An arm is needed on the left end of a toy car's lift shaft, to swing the canopy up through 82 degrees and to pull the door's link. With the car shut, x back from the front axle and height from the floor, the shaft is at x 122, height 46.5: a 5 mm hexagon with one corner 41 degrees above level toward the tail, ending 41.5 mm out from the car's middle with an M3 screw and a 7 mm washer. The canopy's pivot, 4.95 mm across and 3.75 long from a shoulder 37.9 mm out, is at x 41, height 69; a ball stud with a 2.6 x 6 mm thread screws in from outside at x 119.2, height 40.7; a crank on the same shaft ends 23.9 mm out and must be kept there, through an 8.8 mm hole in a frame. A clutch limits the torque to 0.4 N m, and 100,000 are made a year.

Held at the canopy, the arm carries 0.4 N m over 84 mm, or 4.8 N at its tip. That is light enough for moulded ABS.

The arm is 3.5 mm thick, to turn on the canopy's pivot with 0.25 mm of float, and tapers from a 6 mm radius at the shaft to 4.7 at the tip. A pocket in the inner face leaves a 1.8 mm web between two flanges, which saves plastic where bending needs little. Where the pocket begins, the stress is about 5 MPa.

A hub 8.3 mm across runs 14 mm inward and passes the frame's hole. It ends 0.1 mm short of the crank, so the one shaft screw keeps both in place. It also makes the hexagon socket 17.5 mm long, but draft opens the socket from 5.06 mm across flats at the outer face to 5.43 at the inner end, so the shaft bears only near the outer face. Taken over 3 mm there, the torque presses with about 21 MPa on average, some half of the stress at which ABS yields.

The ball stud is only 6.5 mm from the shaft, so its short lobe merges with the hub. A 3 mm boss behind it gives the thread its full depth.

CAD program (CadQuery, mm):

```python
"""Left arm, seen from the car's left: X runs back from the front axle, Y up from the floor, and Z out from the car's middle."""

import math
import cadquery as cq

DRAFT = 1  # degrees, on bosses, ribs and walls
SLOPE = math.tan(math.radians(DRAFT))
PILOT = 2.08
HEX_BORE = 5.06
EYE = 5.25
EYE_R = 4.4
LEAD = 0.4  # lead-in on pivots, bores and sockets
CORE = math.tan(math.radians(0.6))  # draft of core pins
SHAFT = (122, 46.5)
ARM_TIP = (41, 69)
ARM_Y = 38
ARM_T = 3.5
CRANK_ANGLE = 221
CRANK_Y = (20.2, 23.9)
DOOR_CRANK = (6.5, -116)


def cone(x, y, z0, z1, d, slope=SLOPE):
    """A drafted boss or core: d across at its tip z1, wider toward z0."""
    height = abs(z1 - z0)
    return cq.Workplane(
        obj=cq.Solid.makeCone(
            d / 2 + slope * height, d / 2, height, cq.Vector(x, y, z0), cq.Vector(0, 0, math.copysign(1, z1 - z0))
        )
    )


def spike(x, y, z0, z1, d, slope=CORE):
    """A drafted pivot, d across behind the lead-in at its tip z1."""
    knee = z1 - math.copysign(LEAD, z1 - z0)
    return cone(x, y, z0, knee, d, slope).union(cone(x, y, knee, z1, d - LEAD, 0.5))


def polar(r, degrees, centre=(0, 0)):
    return centre[0] + r * math.cos(math.radians(degrees)), centre[1] + r * math.sin(math.radians(degrees))


def bearing_of(a, b):
    return math.degrees(math.atan2(b[1] - a[1], b[0] - a[0]))


def strap(a, r0, b, r1, height, draft=DRAFT):
    """A band stretched round two circles, drawn up from ARM_Y and narrowing by the draft."""
    way = bearing_of(a, b)
    turn = math.degrees(math.acos((r0 - r1) / math.dist(a, b)))
    return (
        cq.Workplane("XY", origin=(0, 0, ARM_Y))
        .moveTo(*polar(r0, way - turn, a))
        .lineTo(*polar(r1, way - turn, b))
        .threePointArc(polar(r1, way, b), polar(r1, way + turn, b))
        .lineTo(*polar(r0, way + turn, a))
        .threePointArc(polar(r0, way + 180, a), polar(r0, way - turn, a))
        .close()
        .extrude(height, taper=draft)
    )


def hexagon(flats, x, y, z, height, turn, draft):
    """A hexagon prism from z upward, narrowing by the draft."""
    return (
        cq.Workplane("XY", origin=(x, y, z))
        .transformed(rotate=(0, 0, turn))
        .polygon(6, 2 * flats / math.sqrt(3))
        .extrude(height, taper=draft)
    )


def hole(x, y, z0, z1, d):
    """A cored hole, d across at its mouth z0."""
    return cone(x, y, z0, z1, d - 2 * CORE * abs(z1 - z0), CORE)


def socket(z0, z1, turn=0, x=0, y=0):
    """A hexagon hole that is a slip fit on the 5 mm bar at z1, with a lead-in at z0."""
    wide = HEX_BORE + 2 * CORE * (z1 - z0)
    mouth = hexagon(wide + 1.5 * LEAD, x, y, z0, LEAD + 0.2, turn, 35)
    return hexagon(wide, x, y, z0, z1 - z0, turn, 0.6).union(mouth)


ARM_BALL = polar(*DOOR_CRANK, SHAFT)

near, far = (polar(d, bearing_of(SHAFT, ARM_TIP), SHAFT) for d in (11, math.dist(SHAFT, ARM_TIP) - 8))

arm = (
    strap(SHAFT, 6, ARM_TIP, EYE_R + 0.3, ARM_T)
    .union(strap(SHAFT, 6.5, ARM_BALL, 3.6, ARM_T))
    .cut(strap(near, 4, far, 3, ARM_T - 1.8, 0))
    .union(spike(*SHAFT, ARM_Y, CRANK_Y[1] + 0.1, 8.3))
    .union(cone(*ARM_BALL, ARM_Y, ARM_Y - 3, 5))
    .cut(socket(CRANK_Y[1] + 0.1, ARM_Y + ARM_T, CRANK_ANGLE, *SHAFT))
    .cut(cone(*ARM_TIP, ARM_Y + ARM_T, ARM_Y, EYE - 0.05, CORE))
    .cut(hole(*ARM_BALL, ARM_Y + ARM_T, ARM_Y - 3, PILOT))
)

result = arm
```
